The fastest gear after the motor in a small RC servo, at about 3,250 rpm. It spins on a fixed 1.5 mm steel pin, greased, in ordinary room air.

From its lower face on the pin's axis, z up, in mm:
- motor pinion, brass: 9 teeth, module 0.3, shift +0.4, centres 8.4 toward -y, z -0.8 to 1.7; ratio 47 : 9;
- next wheel, acetal: 50 teeth, module 0.3, shift -0.4, centres 9.0 toward -y, z 1.5 to 3.0; ratio 50 : 10;
- that wheel must pass 0.5 above this gear's own;
- a 6.7 post stands 11.4 away toward +y;
- thrust boss below at z -0.1, 3.6 across;
- another gear on the same pin stands on top of this one, with its lower face at z 3.5;
- 0.010 N m when stalled; teeth 20 degrees.

The shop needs 100,000 a year.

Loads are small here and speed is high, so I choose unfilled nylon, which is tough and runs quietly against brass. It is moulded with both sets of teeth and the bore in one mould half, to keep them concentric.

Nylon takes up moisture and grows. The 47-tooth wheel is therefore moulded 0.7% small, 14.36 mm over the tips, and reaches 14.46 mm in room air; moulded to full size, it would grow to 14.56 mm and leave its tips only 0.02 mm off the pinion's roots. It still clears the post by 0.8 mm.

The wheel is only 1 mm wide, so the next one passes 0.5 mm above it. The 10-tooth pinion, shifted +0.4 against undercut, runs up to z 3.45. It spans the next wheel's full face, and its end carries the gear above. The 1.53 mm bore has a lead-in at each end.

The part in CadQuery (millimetres):

```python
"""First gear."""

from math import acos, cos, degrees, pi, radians, sin, tan
import cadquery as cq

PLAY = 0.03  # on the diameter, in bearings and pilots; their core pins and inserts are ground to suit the first shots
LEAD_IN = 0.3
STAGE_1 = (0.3, 9, 47, 0.4, -0.4, 0.05)
STAGE_2 = (0.3, 10, 50, 0.4, -0.4, 0.03)
PRESSURE_ANGLE = 20
ROOT_ROUND = 0.5  # modules; each tooth gap ends in one arc that deep
NYLON_SWELL = 0.007  # gear 1's wheel is moulded that much under size, and grows to its module in room air
THIN_PINION = 0.01  # with the wheels' backlash and the play in the bearings, the output has 1.4 degrees of free turn
END_PLAY = 0.1  # at each thrust face of the case
FACE_GAP = 0.5  # between wheels that pass over each other; end play takes up half of it at most
PIN_D = 1.5
PIN_BORE = PIN_D + PLAY  # in the gears
GEAR1_Z = 23.0
GEAR1_FACE = 1.0
GEAR2_FACE = 1.5
GEAR2_Z = GEAR1_Z + GEAR1_FACE + FACE_GAP
GEAR3_Z = GEAR2_Z + GEAR2_FACE + FACE_GAP
GEAR1_L = GEAR3_Z - GEAR1_Z - END_PLAY / 2  # gear 3 stands on its pinion


def polar(r, angle):
    return (r * cos(radians(angle)), r * sin(radians(angle)))


def turned(*points):
    """A solid about the upright axis, through (diameter, z) points from the bottom up."""
    profile = [(0, points[0][1]), *[(d / 2, z) for d, z in points], (0, points[-1][1])]
    return cq.Workplane("XZ").polyline(profile).close().revolve(360, (0, 0, 0), (0, 1, 0))


def involute_teeth(module, count, shift, thin, first):
    """Outline of a spur gear whose first tooth points along the angle first."""
    pitch_r = module * count / 2
    base_r = pitch_r * cos(radians(PRESSURE_ANGLE))
    root_r, tip_r = pitch_r + module * (shift - 1.25), pitch_r + module * (shift + 1)
    thickness = module * (pi / 2 + 2 * shift * tan(radians(PRESSURE_ANGLE))) - thin

    def involute(r):
        angle = acos(base_r / max(r, base_r))
        return tan(angle) - angle

    def flank(r, side, middle):
        return polar(r, middle + side * degrees(thickness / 2 / pitch_r + involute(pitch_r) - involute(r)))

    clear_r = root_r + module * ROOT_ROUND
    foot_r = max(base_r, clear_r)
    middle_r = 0.55 * foot_r + 0.45 * tip_r
    step = 360 / count
    outline = cq.Workplane("XY").moveTo(*flank(clear_r, -1, first))
    for k in range(count):
        tooth = first + k * step
        if foot_r > clear_r:
            outline = outline.lineTo(*flank(foot_r, -1, tooth))
        outline = (
            outline.threePointArc(flank(middle_r, -1, tooth), flank(tip_r, -1, tooth))
            .threePointArc(polar(tip_r, tooth), flank(tip_r, 1, tooth))
            .threePointArc(flank(middle_r, 1, tooth), flank(foot_r, 1, tooth))
        )
        if foot_r > clear_r:
            outline = outline.lineTo(*flank(clear_r, 1, tooth))
        outline = outline.threePointArc(polar(root_r, tooth + step / 2), flank(clear_r, -1, tooth + step))
    return outline.close()


def pinion_teeth(stage, tooth_toward, start, end):
    """A pinion from the height start up to end, where its teeth are chamfered to slide into mesh."""
    module, count, _, shift, *_ = stage
    tip_d = module * (count + 2 + 2 * shift)
    blank = turned((tip_d + 2 * LEAD_IN, start), (tip_d + 2 * LEAD_IN, end - 2 * LEAD_IN), (tip_d - 2 * LEAD_IN, end))
    teeth = involute_teeth(module, count, shift, THIN_PINION, tooth_toward).extrude(end - start)
    return teeth.translate((0, 0, start)).intersect(blank)


def wheel_teeth(stage, gap_toward, swell=0):
    module, _, count, _, shift, thin = stage
    return involute_teeth(module / (1 + swell), count, shift, thin, gap_toward + 180 / count)


def pin_bore(bottom, top):
    """A gear's running bore, with a lead-in at each end."""
    mouth = PIN_BORE + LEAD_IN
    return turned((mouth, bottom), (PIN_BORE, bottom + LEAD_IN), (PIN_BORE, top - LEAD_IN), (mouth, top))


result = (
    wheel_teeth(STAGE_1, -90, swell=NYLON_SWELL)
    .extrude(GEAR1_FACE)
    .union(pinion_teeth(STAGE_2, -90, GEAR1_FACE, GEAR1_L))
    .cut(pin_bore(0, GEAR1_L))
)
```
